Each end of a ring-shaped oil mist cartridge is closed by a cap that holds liquid resin while it sets round the filter pack. Take the cap's outer flat face as zero height.

- An inner mesh tube, 206.6 mm inside and 208.2 mm outside, stands on the cap's floor and carries the clamping force of about 3 kN.
- An outer mesh tube, 258 mm outside, must fit in, and may start a few millimetres higher.
- The resin needs at least 10 mm of grip on the pack.
- A rubber ring, 222 to 238 mm, is glued to the outer face, which must be flat there.
- Guide fins at 99 mm radius enter the bore.
- Both mesh tubes are steel and are earthed through the cap.
- Oil, water vapour, 5 to 80 °C.
- 600 a year, and more for spare cartridges.

The cap is a ring-shaped trough with two lips. I press it from a laser-cut ring of 0.8 mm galvanised sheet, which resists damp and takes tack welds, and trim both lips level. The spares help to carry the tool.

The bore is 200 mm, 1 mm clear of the fins all round. The outside is 260 mm, so the trough is 258.4 mm inside and the outer mesh has 0.2 mm of play per side.

Inside corners are 2.5 mm, about three thicknesses, so the sheet does not crack. The floor's flat then starts at 206.6 mm diameter, exactly where the inner mesh tube stands, so the clamping force meets flat metal and not the bend. The outer flat runs to 253.4 mm and takes the rubber ring with room to spare.

The lips are 15 mm high. That leaves over 10 mm for the resin's grip above the corner bends.

The part in FreeCAD (millimetres):

```python
"""End cap."""

import FreeCAD as App
import Part
from FreeCAD import Vector

CART_D = 260
CART_BORE = 200
CAP_T, CAP_H, CAP_BEND = 0.8, 15, 2.5


def ring(outside, bore, height):
    """A ring or tube standing on z = 0."""
    return Part.makeCylinder(outside / 2, height).cut(Part.makeCylinder(bore / 2, height))


def rims(part, z):
    """The circular edges at height z."""
    return [e for e in part.Edges if isinstance(e.Curve, Part.Circle) and abs(e.CenterOfMass.z - z) < 0.01]


def trough(inset, top):
    """A ring with the end cap's section, so far inside the cap's skin, up to the height top."""
    part = ring(CART_D - 2 * inset, CART_BORE + 2 * inset, top - inset).translated(Vector(0, 0, inset))
    return part.makeFillet(CAP_BEND + CAP_T - inset, rims(part, inset))


result = trough(0, CAP_H).cut(trough(CAP_T, CAP_H))
Part.show(result)
```
